Two stops limit the travel of a robot's tool shaft, one near each end. I want one design for both, 6,000 a year.

The shaft is 20 mm across and hardened, with ball grooves that must not be marked. The lower stop sits 30 mm above the tool end and meets a nut 35 mm across. The upper one ends flush with the shaft's top and lands on a rubber washer, 22 by 34 mm. It dips into a 41 mm opening in the cover. A snap ring in the shaft, 22.7 mm across and 1.2 thick, has its lower face 2.7 mm below the top and must back the upper stop.

The drive pushes with up to 390 N. Both stops must come off for service.

A set screw would mark the ball grooves, so each stop is a slit ring that clamps all round. An M4 screw across the 1.5 mm slit, pulled to about 3 kN, holds at least 2 × 0.1 × 3,000 = 600 N by friction, against the drive's 390. A harder blow can still shift the lower stop, which must then be reset.

The ring is 38 mm across. That covers the nut and the rubber washer fully, and passes the 41 mm opening with 1.5 mm round the ring. At 11 mm high it has room for the screw's head, which sinks into a 7.4 mm counterbore but for its outer edge: that stands about 0.3 mm proud of the ring, and still clears the opening by 1.2 mm.

One face has a recess, 23 mm across and 2.7 deep. In the upper stop the snap ring lies in it, so the stop cannot leave the shaft even if the clamp slips; in the lower one it does no harm. Turned, cross-drilled and slit from free-cutting steel, then chromed.

The model, in build123d:

```python
"""Stop collar."""

from build123d import *

LEAD_IN = 0.5
CLEAR = {3: 3.4, 4: 4.5, 5: 5.5, 6: 6.6, 8: 9, 10: 10.5}
SHAFT_D = 20
COLLAR_D = 38
COLLAR_H = 11
COLLAR_SLIT, COLLAR_SCREW, COLLAR_SEAT, COLLAR_WELL = 1.5, 13.5, 5.5, 7.4
SNAP_RECESS = 23
SNAP_DEPTH = 2.7
CUT, ON_AXIS = Mode.SUBTRACT, [(0, 0)]
UP = (Align.CENTER, Align.CENTER, Align.MIN)


def rod(d, z0, z1, at=ON_AXIS, mode=Mode.ADD, plane=Plane.XY):
    with Locations(*[plane.location * Pos(x, y, min(z0, z1)) for x, y in at]):
        Cylinder(d / 2, abs(z1 - z0), align=UP, mode=mode)


def bore(d, z0, z1, at=ON_AXIS, plane=Plane.XY):
    rod(d, z0, z1, at, CUT, plane)


def block(length, width, z0, z1, at=ON_AXIS, mode=Mode.ADD):
    with Locations(*[(x, y, z0) for x, y in at]):
        Box(length, width, z1 - z0, align=UP, mode=mode)


def polygon(points):
    """A face through (x, y) or (x, y, corner radius)."""
    if sum(a[0] * b[1] - a[1] * b[0] for a, b in zip(points, [*points[1:], points[0]])) < 0:
        points = points[::-1]
    with BuildSketch() as face:
        Polygon(*[p[:2] for p in points], align=None)
        for x, y, radius in (p for p in points if len(p) == 3):
            fillet(face.vertices().sort_by_distance((x, y, 0))[0], radius)
    return face.sketch


def turned(points, x=0, mode=Mode.ADD, arc=360):
    revolve(Pos(x, 0) * (Plane.XZ * polygon(points)), Axis((x, 0, 0), (0, 0, -1)), arc, mode=mode)


def sleeve_profile(inside, outside, height, c=0.3):
    a, b = inside / 2, outside / 2
    return [(a, c), (a + c, 0), (b - c, 0), (b, c), (b, height - c), (b - c, height), (a + c, height), (a, height - c)]


def collar_profile():
    floor = COLLAR_H - SNAP_DEPTH
    return [*sleeve_profile(SHAFT_D, COLLAR_D, COLLAR_H, LEAD_IN)[:-2], (SNAP_RECESS / 2, COLLAR_H), (SNAP_RECESS / 2, floor), (SHAFT_D / 2, floor)]


screw = [(COLLAR_SCREW, COLLAR_H / 2)]
with BuildPart() as part:
    turned(collar_profile())
    block(COLLAR_D / 2, COLLAR_SLIT, 0, COLLAR_H, [(COLLAR_SCREW, 0)], CUT)
    bore(COLLAR_WELL, COLLAR_SEAT, COLLAR_D, screw, Plane.XZ)
    bore(CLEAR[4], 0, COLLAR_SEAT, screw, Plane.XZ)
    bore(4, -COLLAR_D, 0, screw, Plane.XZ)

result = part.part
```
